Behind a battery module's front panel, one piece links floor, cover, rack ears, panel and tray. Datum: middle of the panel's face, case underside; x right, y back, z up, mm.
- Floor top z 1.2, with 4 mm pegs at (±175, y 31.2); cover inside x ±218.8, z 84.8.
- The tray's lid, 234.4 wide with its top at z 73.6, passes through and may be lifted 2.6. The tray's ears seat at y 38.5; their M4 screws at (±128.5, z 62) float 0.5 and enter guides behind.
- Rack ears: M5 through the cover at y 30, z 26 and 67.5; 350 N each.
- Panel: inner face y 1.2; M4 shoulder screws in the sides at y 28.5, z 7; M3 screws from above at (±209.5, y 11), seat z 78.
- Upright 38 x 20 grommet hole (201, z 37); M4 earth (−195, z 20).
- Cooling air passes.
- 1,000 a year.

So many interfaces in one place argue for one folded piece, since each joint would add its own error. I use 1.2 mm DC01, turret punched, folded, spot welded to the floor and then coated.

The plate stands at y 38.5 and has an opening 237.6 mm wide up to z 77.5. That leaves 1.6 mm beside the lid and 3.9 mm above it, enough for the 2.6 mm lift. A flange on the top bar carries the cover.

The ends fold forward into cheeks that lie against the cover's sides, so the ear screws clamp solid metal. The cheeks run on to y 1.2, where they stop the panel, and their tops fold inwards as tabs for its M3 screws. Ear, panel and earth threads are clinch nuts; the shoulder screws get tapped collars. The tray's screws pass through 5.8 mm holes, which leave them their float. Fifteen 8.5 mm vents at each side let air through.

The model, in FreeCAD:

```python
"""Front frame. Its cheeks reach forward into the corners of the front panel: they centre and stop it, and carry the tabs for its screws."""

import FreeCAD as App
import Part
from FreeCAD import Vector

T = 1.2
MID = T / 2
BEND = 2 * T
CLEAR = {3: 3.6, 4: 4.8, 5: 5.3}  # screw holes, with room for the coat; those in the ears are bare and close
COLLAR = 1.1  # tapped: with the sheet 2.3 of thread
CLINCH = {3: (4.2, 6.3, 1.5), 4: (5.4, 7.9, 2), 5: (6.4, 8.7, 2)}  # hole, body, height
SIDE = 220
HEIGHT = 86
CASE_Y = 22.5
VENT = 8.5
VENT_PITCH = 11
VENT_Z = 42
FRAME_Y, FLANGE, OPENING_Z = 38.5, 13, 77.5
FRAME_VENT_X, FEED_X, FRAME_EARTH_X, FRAME_EARTH_Z = 153, 201, -195, 20
PEG_D = 4
PEG_IN = 8.5
PEG_X = 175
WAIST_X = 201.5
PIVOT_Y = 28.5
PIVOT_Z = 7
LOCK_X = 209.5
LOCK_Y = 11
LOCK_TAB_Z = 78
LOCK_TAB_END = 24
EAR_SCREW_Y = 30
EAR_HOLES = (24.5, -17)
OVAL = (38, 20)
BATTERY = (94, 151, 65)
CHANNEL = 18
PLAY = 0.8
ROW = BATTERY[0] + 2 * PLAY  # the tray holds two rows of batteries, each with a channel beside it
TRAY_X = CHANNEL + ROW + T
TRAY_SCREW_X = 128.5
TRAY_SCREW_Z = 62
FLOAT = 0.5
PLUG_Z = 37
GUIDE_GAP = 4
GUIDE_X = TRAY_X + GUIDE_GAP
EAR_SCREWS = [(EAR_SCREW_Y, HEIGHT / 2 + z) for z in EAR_HOLES]

X, Y, Z = Vector(1, 0, 0), Vector(0, 1, 0), Vector(0, 0, 1)


def line(p, q):
    return Part.LineSegment(p, q).toShape()


def arc(p, q, r):
    return Part.Arc(p, q, r).toShape()


def strip(normal, middle, span):
    """Sheet with one square bend: its middle line is drawn in the plane, and it runs over span along the normal."""
    start, corner, end = [Vector(*p) + normal * span[0] for p in middle]
    a, b = (corner - start).normalize(), (end - corner).normalize()
    setback = T + MID
    before, after = corner - a * setback, corner + b * setback
    centre = before + b * setback
    outward = (a - b).normalize()

    wire = Part.Wire([
        line(start - b * MID, before - b * MID),
        arc(before - b * MID, centre + outward * BEND, after + a * MID),
        line(after + a * MID, end + a * MID),
        line(end + a * MID, end - a * MID),
        line(end - a * MID, after - a * MID),
        arc(after - a * MID, centre + outward * T, before + b * MID),
        line(before + b * MID, start + b * MID),
        line(start + b * MID, start - b * MID),
    ])
    return Part.Face(wire).extrude(normal * (span[1] - span[0]))


def block(x, y, z):
    return Part.makeBox(x[1] - x[0], y[1] - y[0], z[1] - z[0], Vector(x[0], y[0], z[0]))


def hole(normal, point, d):
    return Part.makeCylinder(d / 2, 4 * T, Vector(*point) - normal * (2 * T), normal)


y, x, front, tab = FRAME_Y + MID, SIDE - T - MID, FRAME_Y - FLANGE, LOCK_TAB_Z - MID
cheek = SIDE - 2 * T

half = strip(Z, [(0, y, 0), (x, y, 0), (x, T, 0)], (T + BEND, LOCK_TAB_Z - BEND))
half = half.multiFuse([
    block((SIDE - BEND, SIDE - T), (CASE_Y, FRAME_Y - T), (T, T + BEND)),
    strip(X, [(0, y, VENT_Z), (0, y, HEIGHT - T - MID), (0, front, HEIGHT - T - MID)], (0, WAIST_X - 4.5)),  # carries the cover
    strip(X, [(0, y, VENT_Z), (0, y, T + MID), (0, front, T + MID)], (GUIDE_X, SIDE - T - BEND)),  # foot
    strip(Y, [(x, 0, VENT_Z), (x, 0, tab), (WAIST_X + 0.5, 0, tab)], (T, LOCK_TAB_END)),
]).removeSplitter()
half = half.cut(block((0, GUIDE_X), (front, FRAME_Y + T), (0, OPENING_Z)))

vents = [
    Part.makeBox(
        VENT, 4 * T, VENT,
        Vector(FRAME_VENT_X + i * VENT_PITCH - VENT / 2, FRAME_Y - 2 * T, VENT_Z + j * VENT_PITCH - VENT / 2),
    )
    for i in range(-1, 2)
    for j in range(-2, 3)
]
collar = Part.makeCylinder((4 + T) / 2, COLLAR, Vector(cheek, PIVOT_Y, PIVOT_Z), -X)

half = half.cut(vents)
half = half.cut([hole(X, (cheek, *p), CLINCH[5][0]) for p in EAR_SCREWS])
half = half.cut(hole(Z, (LOCK_X, LOCK_Y, tab), CLINCH[3][0]))
half = half.cut(hole(Y, (TRAY_SCREW_X, FRAME_Y, TRAY_SCREW_Z), CLEAR[4] + 2 * FLOAT))
half = half.cut(hole(Z, (PEG_X, FRAME_Y + T - PEG_IN, T), PEG_D + 0.5))
half = half.fuse(collar)
half = half.cut(hole(X, (cheek, PIVOT_Y, PIVOT_Z), 4))

r, reach = OVAL[1] / 2, (OVAL[0] - OVAL[1]) / 2
middle = Vector(FEED_X, FRAME_Y - 2 * T, PLUG_Z)
feed = Part.Face(Part.Wire([
    line(middle + Vector(r, 0, -reach), middle + Vector(r, 0, reach)),
    arc(middle + Vector(r, 0, reach), middle + Vector(0, 0, reach + r), middle + Vector(-r, 0, reach)),
    line(middle + Vector(-r, 0, reach), middle + Vector(-r, 0, -reach)),
    arc(middle + Vector(-r, 0, -reach), middle + Vector(0, 0, -reach - r), middle + Vector(r, 0, -reach)),
])).extrude(Y * (4 * T))

result = half.fuse(half.mirror(Vector(0, 0, 0), X))
result = result.cut(hole(Y, (FRAME_EARTH_X, FRAME_Y, FRAME_EARTH_Z), CLINCH[4][0]))
result = result.cut(feed).removeSplitter()
Part.show(result)
```
